A fixed table bridges the gap between a bag conveyor and the palletizer's head. Its far end simply rests on a beam; this part holds the near end to the conveyor's upright side plate.

- Side plate: four M8 threads on a level line, at ±160 and ±480 mm from the table's middle. Take that line as the datum.
- Three table bearers end against the part: tubes 45 mm wide, from 35 mm below the datum to 40 mm above, centred at 0 and ±560 mm.
- The table's sheet starts 40 mm above the datum and must not be touched.
- Loads: 2.1 kN down, and 750 N pulling away from the conveyor as bags slide across.
- The table has to come off for service.
- 30 a year.

Four screws and three tube ends have to meet in one plane, so a flat strip is enough. It is laser cut from 6 mm S235, 1,200 × 70 mm, welded to the bearers and painted with them.

The outer bearers end 582.5 mm from the middle, and the 600 mm half-length leaves 17.5 mm beyond them for the weld. The lower edge is flush with the bearers. The upper one stops 35 mm above the screw line, 5 mm short of the sheet.

The 9 mm holes fall between the bearers. The nearest is 57 mm from a tube's side, so a spanner gets in and the table unbolts.

Loads are small: 2.1 kN over four M8 screws is about 525 N each in shear, and the pull adds less than 200 N each.

The part in build123d (millimetres):

```python
"""Table flange."""

import functools
from build123d import *

def row(count, pitch, middle=0):
    return [middle + (k - (count - 1) / 2) * pitch for k in range(count)]


WHITE = "#e6e4e1 paint"
CLEAR = {5: 5.5, 6: 6.6, 8: 9, 10: 11, 12: 13.5, 14: 15.5, 16: 17.5, 20: 21}
TABLE_BOLTS = row(4, 320)
SIDE_T = 6
PIECES = {}


def listed(title, **entry):
    def enter(make):
        make = functools.cache(make)
        make.title = title or make.__name__[5:].replace("_", " ").capitalize()
        PIECES[make.title] = entry if "bought" in entry else {"folder": make.__name__[5:], **entry}
        return make
    return enter


def made(finish, material="mild steel S235"):
    return listed(None, material=material, finish=finish)


def disc(d, z0, z1, points=((0, 0),), plane=Plane.XY, mode=Mode.ADD):
    with Locations(*[plane.location * Pos(x, y, (z0 + z1) / 2) for x, y in points]):
        Cylinder(d / 2, abs(z1 - z0), mode=mode)


def hole(d, z0, z1, points=((0, 0),), plane=Plane.XY):
    disc(d, z0, z1, points, plane, Mode.SUBTRACT)


def slab(w, h, z0, z1, points=((0, 0),), r=0, plane=Plane.XY, mode=Mode.ADD):
    with BuildSketch(plane.offset(z0)) as outline:
        with Locations(*points):
            RectangleRounded(w, h, r) if r else Rectangle(w, h)
    extrude(outline.sketch, z1 - z0, dir=plane.z_dir, mode=mode)


def flat(w, h, t, d=0, points=(), r=4):
    """A rectangular plate with one size of hole."""
    with BuildPart() as p:
        slab(w, h, 0, t, r=r)
        if d:
            hole(d, 0, t, points)
    return p.part


@made(WHITE)
def make_table_flange():
    return flat(1200, 70, SIDE_T, CLEAR[8], [(x, 0) for x in TABLE_BOLTS])


result = make_table_flange()
```
